- Central frame of a 44 g hand-caught indoor glider; sets the wing's angle. 5 a year.
- Datum: boom axis, y aft, z up; the boom (2 × 2 mm tube) starts at y −20.
- Wing: 1.5 mm sheet, leading edge at y −5.7, z 40.6; chord rises 2° aft. V of 11° a side beyond an 80 mm root radius.
- Rear spar: 1.5 thick, lower edge at x ±23.4, y 70.8, z 42.5; 1 mm deeper inside x ±21.3.
- Cell: 10.5 × 35 × 7, y −36.5 to −1.5, underside z 7 on a 2 mm strip. Up to three 7.5 mm square trim weights near it.
- Receiver: 26 × 34, centre y 31, underside z 4.2 on 1 mm tape; plugs pushed down at x ±10.
- Pod: inside 34 wide at z 10, 14 at z −3.5.
- Elevator servo: 16 × 8, shaft along x at y 66, z 6.
- Its 1 mm pushrod: x −9.9, moving between z 12 and 15.2 at y 122.
- Lift: 1.5 N.

Everything here must keep its place relative to the boom, so I make one piece. Five a year rules out a mould; sintered PA12 allows the thin struts. It is printed on its side, so that the long spine lies in the layers.

A 2 × 1 mm spine runs along the boom's top, with 4 mm square saddles. Their channel opens downward, 2.0 mm wide at the lips to grip and 2.2 mm at the roof for glue. A 0.8 mm wall stops the boom's end.

The front strut is a braced V, its legs 5 mm deep at the foot and 2.6 mm at the head. Three clips with 1.6 mm gaps take the leading edge. A rear Y ends in two ledges, each with a wall ahead of the spar; the spar's deeper middle fits between them.

Bulkheads cut to the pod's inside carry a 4 mm wide rail under each plug row. A shelf ahead of the cell tray takes the trim weights. The pushrod's slot is 1.8 × 6 mm, so the rod can rise and fall but not bow sideways.

The part in CadQuery (millimetres):

```python
"""Keel. One spine sets the places of cell, receiver, both wing struts, elevator servo and pushrod guide, and the wing's incidence. In the boom's frame."""

import math
import cadquery as cq


class Servo:
    def __init__(self, length, width, down, up, boss, arm, blade, wire):
        self.length, self.width = length, width
        self.down, self.up, self.boss = down, up, boss
        self.arm, self.blade, self.wire = arm, blade, wire


FOAM = 1.5  # polystyrene foam sheet
SKIN = 96  # unrolled, for a chord of 95
NOSE_R, NOSE_TURN = 60, 25  # drooped leading edge
CREST = 2  # straight between the two radii
BACK_R, BACK_TURN = 600, 4.5  # straight from here to the trailing edge
ENTRY = 23.7  # slope of the skin at the leading edge
INCIDENCE = 6  # chord to tailplane
VEE, ROOT_R = 11, 80  # fixed dihedral of the centre wing, and its radius at the root
SPAR_YS = (19.6, 76.5)  # the wing's front spar, and its rear one, which sits on the rear strut
SPAR_T = 1.5
SPAR_DEPTH = 4
BOOM = 2
BOOM_FROM, BOOM_TO = -20, 275  # its ends butt against the keel and the tail mount
BOOM_SLOPE = 8  # falls toward the tail
WING_ABOVE_BOOM = 41
SADDLE, SADDLE_L = 4, 3  # outside of the forks that grip the boom, and the length of a short one
GLUE_PLAY, WALL = 0.1, 0.8  # glue line a side; wall of printed pieces
LEAD_IN = 0.3
TRAY_Y, FRONT_STRUT_Y, DECK_Y, ELEVATOR_SERVO_Y, REAR_STRUT_Y = -13, 8, 31, 66, 79
GUIDE_Y = 122
STRUT_ROD, BRACE_ROD, STRUT_SADDLE = 2, 1.5, 8
FRONT_LEG, REAR_LEG, REAR_ARM = (5, 2.6), (5, 3.4), (3, 2.4)  # fore and aft, at the foot and at the head
CLIP_X, CLIP_W, CLIP_TOP, CLIP_UNDER, CLIP_PLAY = 7.5, 14, 2.8, 8, 0.1  # wing clips; CLIP_X from the root radius
CLIP_LIP, CLIP_FLARE = 1, 0.6  # the lip's thickness, and the lead-in under it
CENTRE_CLIP_W, CENTRE_CLIP_TOP, CENTRE_CLIP_SLIT = 12, 2.2, 1.5
BRACE_AT = 0.45  # share of the leg at which the inner brace meets it
STRUT_SUNK = 1.6  # legs and braces run on this far, so that their whole section enters the clips' pads
REAR_SEAT_W, REAR_SEAT_T, REAR_STEM = 4, 1.2, 20
TRAY = (10, 18, 5)  # width, length, height above the boom's axis
TRIM_SIDE = 7.5
TRIM_SHELF_Z = 3
RAIL, RAIL_Y = (4, 22, 3.2), 28.5  # under each row of the receiver's sockets: width, length, height
BULKHEAD_YS = (20, 37)  # carry the rails and the pod
GUIDE_SLOT, GUIDE_T = (1.8, 6), 1.8
POD_WALL = 0.45
POD_RIM = 10
POD_PLAN = [(0, -40.2), (4.4, -39.3), (7.7, -35.2), (10.6, -26.5), (14, -12), (16.6, 7), (17.4, 24), (15, 60)]  # half the rim, inside its lip
POD_LINES = [(POD_RIM, 0, 0), (6.5, 0.6, 1.4), (2.5, 2.2, 5.5), (-1, 5, 11.5), (-4, 10, 21)]  # height; inside the rim at the side and at the bow
SMALL = Servo(length=16, width=8, down=9, up=3.5, boss=2, arm=7, blade=1, wire=0.6)  # 1.9 g class
HUB_GAP = 0.4
HUB_H = 3.2
SEAT_PLAY = 0.2
CHEEK_H = 3
ELEVATOR_X = -7
ROD_END_PLAY = 0.2
ROD_BEND = 2.5
CARBON_D = 1
FOAM_TAPE = 1
BOARD_W = 26
BOARD_L = 34
BOARD_T = 0.8
SOCKET_X = 10


def sin(degrees):
    return math.sin(math.radians(degrees))


def cos(degrees):
    return math.cos(math.radians(degrees))


def polar(at, length, degrees):
    return at[0] + length * cos(degrees), at[1] + length * sin(degrees)


NOSE_END = NOSE_R * math.radians(NOSE_TURN)
BACK_START = NOSE_END + CREST
BACK_END = BACK_START + BACK_R * math.radians(BACK_TURN)


def slope(station):
    """Angle of the skin to the chord."""
    back = min(max(station, BACK_START), BACK_END) - BACK_START
    return ENTRY - math.degrees(min(station, NOSE_END) / NOSE_R + back / BACK_R)


def skin(station, depth=0):
    """Place (y, z) in the section; the leading edge is the origin and the chord lies along y."""
    at, start = (0, 0), 0
    for end, radius in ((NOSE_END, NOSE_R), (BACK_START, 0), (BACK_END, BACK_R), (math.inf, 0)):
        a, b = slope(start), slope(min(station, end))
        at = polar(at, 2 * radius * sin((a - b) / 2) if radius else min(station, end) - start, (a + b) / 2)
        if station <= end:
            return polar(at, depth, b - 90)
        start = end


def band(start, end, top, bottom):
    """Section of a layer that follows the skin between two stations on the nose radius and two depths."""
    middle = (start + end) / 2
    return (
        cq.Workplane("YZ")
        .moveTo(*skin(start, top))
        .threePointArc(skin(middle, top), skin(end, top))
        .lineTo(*skin(end, bottom))
        .threePointArc(skin(middle, bottom), skin(start, bottom))
        .close()
    )


def tilt(degrees):
    """Turn about the x axis."""
    return cq.Location((0, 0, 0), (1, 0, 0), degrees)


def on_skin(x, station, depth=0):
    """Frame on the skin: y along it, z out of it."""
    return cq.Location((x, *skin(station, depth))) * tilt(slope(station))


def spar_place(y):
    """In the wing's frame: the middle of a spar's upper edge, which touches the foam."""
    return cq.Location((0, y, min(z for at, z in (skin(s / 10, FOAM) for s in range(SKIN * 10)) if abs(at - y) <= SPAR_T / 2)))


def point(place, x=0, y=0, z=0):
    return cq.Vector(*(place * cq.Location((x, y, z))).toTuple()[0])


def placed(body, place):
    return cq.Workplane(obj=body.val().moved(place))


WING = tilt(BOOM_SLOPE) * cq.Location((0, 0, WING_ABOVE_BOOM)) * tilt(-INCIDENCE)  # in the boom's frame
BOOM_IN_WING = WING.inverse
HALF = cq.Location((0, 0, ROOT_R)) * cq.Location((0, 0, 0), (0, 1, 0), -VEE) * cq.Location((0, 0, -ROOT_R))  # the straight part of the left half, in the wing
ELEVATOR_SHAFT = (ELEVATOR_SERVO_Y, -(SADDLE + SMALL.width) / 2)


def arm_height(servo):
    """Middle of the arm's blade above the underside of the ears."""
    return servo.up + servo.boss + HUB_GAP + HUB_H - servo.blade / 2


def case_middle(servo):
    return (servo.width - servo.length) / 2


def seat_length():
    return SMALL.length + 2 * (SEAT_PLAY + WALL + 0.1)


def rod_offset(servo):
    """From the middle of the arm's blade to the pushrod's run."""
    return (servo.blade + ROD_END_PLAY) / 2 + ROD_BEND * servo.wire


CARBON_Z = rod_offset(SMALL) + (SMALL.wire + CARBON_D) / 2


def pod_hull(lines, wall=0):
    """Loft through waterlines, each the rim drawn inward. It runs on past the pod's open end."""
    beam = max(x for x, y in POD_PLAN)
    bow, stern = POD_PLAN[0][1], POD_PLAN[-1][1]
    waterlines = []
    for z, inset, rake in lines:
        narrow = 1 - (inset + wall) / beam
        front, back = bow + rake + wall, stern - (POD_RIM - z) / 4 + wall
        half = [(x * narrow, front + (y - bow) * (back - front) / (stern - bow)) for x, y in POD_PLAN]
        side = [(-x, y) for x, y in half[:0:-1]] + half
        waterlines.append(cq.Workplane(origin=(0, 0, z)).spline(side).close().val())
    return cq.Workplane(obj=cq.Solid.makeLoft(waterlines))


def pod_room(above, play=0):
    """The inside of the pod, carried on above the rim."""
    deepest = POD_LINES[-1][1]
    return pod_hull([(POD_RIM + above, -above / 12, -above / 8), *((z + POD_WALL * inset / deepest, inset, rake) for z, inset, rake in POD_LINES)], POD_WALL + play)


def boom_way(start, end):
    """Channel for the boom, open below, with a lead-in. Its lips grip the boom without play; it widens by a glue line toward its roof, against which the boom is glued flat."""
    half = [(BOOM / 2 + GLUE_PLAY, BOOM / 2), (BOOM / 2, -BOOM / 2), (BOOM / 2 + LEAD_IN, -SADDLE / 2), (BOOM / 2 + LEAD_IN, -2 * SADDLE)]
    return (
        cq.Workplane("XZ", origin=(0, start, 0))
        .polyline(half[::-1] + [(-x, z) for x, z in half])
        .close()
        .extrude(start - end)
    )


def strut_rod(a, b, width, depths=None):
    """Round, or drawn out fore and aft to a depth at each end."""
    run = b - a
    rod = cq.Workplane(cq.Plane(a, run.cross(cq.Vector(0, 1, 0)), run))
    if depths:
        foot, head = depths
        return rod.slot2D(foot, width, 90).workplane(offset=run.Length).slot2D(head, width, 90).loft(ruled=True)
    return rod.circle(width / 2).extrude(run.Length)


def wing_clip(width, top, slit=0):
    """Clip round the leading edge: a flared half-oval lip above the foam and a longer pad under it."""
    flare = (
        cq.Workplane("YZ")
        .polyline([skin(top - 2, 0), skin(top, 0), skin(top, -CLIP_PLAY - CLIP_FLARE)])
        .close()
        .extrude(width, both=True)
    )
    front = cq.Workplane(origin=(0, -CLIP_PLAY - 0.5, -FOAM / 2 - 0.2)).box(width, 1, FOAM + 1.6)
    oval = width / 2 - 0.1
    pad = (
        cq.Workplane(origin=(0, 0, -NOSE_R / 6))
        .moveTo(oval, -1)
        .ellipseArc(oval, CLIP_UNDER, 0, 90)
        .ellipseArc(oval, CLIP_UNDER, 90, 180)
        .close()
        .extrude(NOSE_R / 3)
    )
    above = cq.Plane(on_skin(0, 0, FOAM / 2))
    round_lip = (
        cq.Workplane(above)
        .rect(2 * width, 4 * CLIP_UNDER)
        .moveTo(0, -1.5)
        .ellipse(width / 2 + 0.2, top + 1)
        .extrude(CLIP_UNDER)
    )
    clip = (
        band(-2.5, CLIP_UNDER, -CLIP_PLAY - CLIP_LIP, FOAM + WALL)
        .extrude(width, both=True)
        .cut(band(-3, CLIP_UNDER + 1, -CLIP_PLAY, FOAM).extrude(width, both=True))
        .cut(flare)
        .union(front)
        .intersect(pad)
        .cut(round_lip)
    )
    if slit:
        clip = clip.cut(cq.Workplane(above).moveTo(0, 0.3 + CLIP_UNDER / 2).rect(slit, CLIP_UNDER).extrude(CLIP_UNDER))
    return clip


def front_strut():
    """Braced V from the boom to three clips on the leading edge; in the wing's frame."""
    under = skin(1.6, FOAM + WALL + 0.5)
    foot, head, crown = point(BOOM_IN_WING, BOOM / 2 - 0.2, FRONT_STRUT_Y, BOOM / 2), point(HALF, CLIP_X - 2, *under), cq.Vector(0, *under)
    knee, top = foot + (head - foot) * BRACE_AT, crown + cq.Vector(1.5, 0, 0)
    side = HALF * cq.Location((CLIP_X, 0, 0))
    strut = strut_rod(foot, head + (head - foot).normalized() * STRUT_SUNK, STRUT_ROD, FRONT_LEG)
    strut = strut.union(strut_rod(knee, top + (top - knee).normalized() * STRUT_SUNK, BRACE_ROD))
    for clip in (side, cq.Location()):  # both end within the pads
        strut = strut.cut(placed(band(-3, CLIP_UNDER, 0, FOAM + WALL / 2).extrude(CLIP_W / 2, both=True), clip))
    strut = strut.union(strut_rod(crown + cq.Vector(3, 0, -0.3), head - cq.Vector(0, 0, 0.4), BRACE_ROD))
    strut = strut.union(placed(wing_clip(CLIP_W, CLIP_TOP), side))
    return strut.union(strut.mirror("YZ")).union(wing_clip(CENTRE_CLIP_W, CENTRE_CLIP_TOP, CENTRE_CLIP_SLIT))


def rear_strut():
    """Y from the boom to two seats for the rear spar, each a ledge and a wall in front of it; in the wing's frame."""
    seat = spar_place(SPAR_YS[1]) * HALF * cq.Location((CLIP_X, -SPAR_T / 2 - GLUE_PLAY, -SPAR_DEPTH))
    foot, head = point(BOOM_IN_WING, 0, REAR_STRUT_Y, BOOM / 2), point(seat, 0, SPAR_T / 2, -REAR_SEAT_T - 0.3)
    fork = foot + (cq.Vector(0, head.y, head.z) - foot).normalized() * REAR_STEM
    ledge = cq.Workplane(origin=(0, -REAR_SEAT_T, -2 * REAR_SEAT_T)).box(
        REAR_SEAT_W, 2 * REAR_SEAT_T + SPAR_T, 2 * REAR_SEAT_T, centered=(True, False, False)
    )
    wall = cq.Workplane(origin=(0, -REAR_SEAT_T, 0)).box(
        REAR_SEAT_W, REAR_SEAT_T, SPAR_DEPTH - 0.5, centered=(True, False, False)
    )
    strut = (
        strut_rod(fork, head, STRUT_ROD, REAR_ARM)
        .union(placed(ledge.union(wall), seat))
        .union(strut_rod(foot, fork + (fork - foot).normalized() * 1.5, STRUT_ROD + 0.6, REAR_LEG))
        .intersect(cq.Workplane().box(300, 300, 300, centered=(False, True, True)))
    )
    return strut.union(strut.mirror("YZ"))


def cell_tray():
    """The cell's tray on a web, and a lower shelf ahead of it for the trim weights."""
    width, length, height = TRAY
    front, shelf = TRAY_Y - length / 2, TRIM_SIDE + 1
    tray = (
        cq.Workplane(origin=(0, TRAY_Y, height - WALL))
        .box(width, length, WALL, centered=(True, True, False))
        .edges("|Z")
        .fillet(1)
    )
    web = cq.Workplane(origin=(0, TRAY_Y, BOOM / 2)).box(1.2, length, height - BOOM / 2, centered=(True, True, False))
    floor = cq.Workplane(origin=(0, front - shelf, TRIM_SHELF_Z - WALL)).box(
        shelf, shelf + WALL, WALL, centered=(True, False, False)
    )
    step = cq.Workplane(origin=(0, front, TRIM_SHELF_Z - WALL)).box(
        shelf, WALL, height - TRIM_SHELF_Z + WALL / 2, centered=(True, False, False)
    )
    return tray.union(web).union(floor).union(step)


def receiver_deck():
    """Bulkheads that the pod is glued to. The rear two centre the board and carry a rail under each row of its sockets."""
    width, length, height = RAIL
    deck = cq.Workplane(origin=(0, TRAY_Y, TRAY[2] - WALL / 2 - POD_RIM)).box(TRAY[0] - 1, WALL, 2 * POD_RIM)
    for y in BULKHEAD_YS:
        deck = deck.union(
            cq.Workplane(origin=(0, y, height + FOAM_TAPE + BOARD_T - POD_RIM)).box(2 * BOARD_W, WALL, 2 * POD_RIM)
        )
    deck = deck.intersect(pod_room(3, GLUE_PLAY / 2))
    deck = deck.cut(
        cq.Workplane(origin=(0, DECK_Y, height)).box(BOARD_W + 2 * SEAT_PLAY, BOARD_L, POD_RIM, centered=(True, True, False))
    )
    for x in (-SOCKET_X, SOCKET_X):
        deck = deck.union(cq.Workplane(origin=(x, RAIL_Y, height - WALL / 2)).box(width, length, WALL))
        deck = deck.union(
            cq.Workplane(origin=(x, RAIL_Y, height - 3 * WALL / 2)).box(WALL, BULKHEAD_YS[1] - BULKHEAD_YS[0], 3 * WALL)
        )
    return deck


def seat_section():
    """U for a small servo, on the YZ plane: the floor's upper face at z = 0, the servo's shaft over y = 0."""
    inside, outside = SMALL.length / 2 + SEAT_PLAY, seat_length() / 2
    half = [(outside, -WALL), (outside, CHEEK_H), (inside + LEAD_IN, CHEEK_H), (inside, CHEEK_H - LEAD_IN), (inside, 0)]
    middle = case_middle(SMALL)
    return (
        cq.Workplane("YZ")
        .polyline([(middle + y, z) for y, z in half] + [(middle - y, z) for y, z in half[::-1]])
        .close()
    )


def pushrod_guide():
    """Post with an upright slot, in which the elevator's pushrod rises and falls with the servo's arm."""
    eye = (ELEVATOR_X - CARBON_Z, SMALL.arm - ELEVATOR_SHAFT[1])
    width, height = GUIDE_SLOT
    post = [
        (0.6, BOOM / 2 + 0.4),
        (eye[0] + width / 2 + 0.3, eye[1] - height / 2 + 1),
        (eye[0] - 0.2, eye[1] - height / 2 - 0.4),
        (0.2 - SADDLE / 2, 0.2),
    ]
    return (
        cq.Workplane("XZ")
        .polyline(post)
        .close()
        .extrude(GUIDE_T / 2, both=True)
        .union(cq.Workplane("XZ").moveTo(*eye).slot2D(height + 2 * WALL, width + 2 * WALL, 90).extrude(GUIDE_T / 2, both=True))
        .cut(cq.Workplane("XZ").moveTo(*eye).slot2D(height, width, 90).extrude(GUIDE_T, both=True))
    )


nose, servo_y = BOOM_FROM - WALL, ELEVATOR_SERVO_Y + case_middle(SMALL)
saddles = [(nose + SADDLE_L / 2, SADDLE_L), (TRAY_Y, SADDLE_L), (FRONT_STRUT_Y, STRUT_SADDLE), *((y, SADDLE_L) for y in BULKHEAD_YS),
           (servo_y, SMALL.length - 4), (REAR_STRUT_Y, STRUT_SADDLE), (GUIDE_Y, SADDLE_L)]
keel = cq.Workplane(origin=(0, nose, BOOM / 2)).box(BOOM, GUIDE_Y - nose, (SADDLE - BOOM) / 2, centered=(True, False, False))
for y, length in saddles:
    keel = keel.union(cq.Workplane(origin=(0, y, 0)).box(SADDLE, length, SADDLE))
servo_seat = seat_section().extrude(SMALL.down).translate((ELEVATOR_X + arm_height(SMALL), ELEVATOR_SERVO_Y, SADDLE / 2))
keel = (
    keel.union(cell_tray())
    .union(receiver_deck())
    .union(placed(front_strut(), WING))
    .union(placed(rear_strut(), WING))
    .union(servo_seat)
    .union(pushrod_guide().translate((0, GUIDE_Y, 0)))
    .cut(boom_way(BOOM_FROM, BOOM_TO))
)

result = keel
```
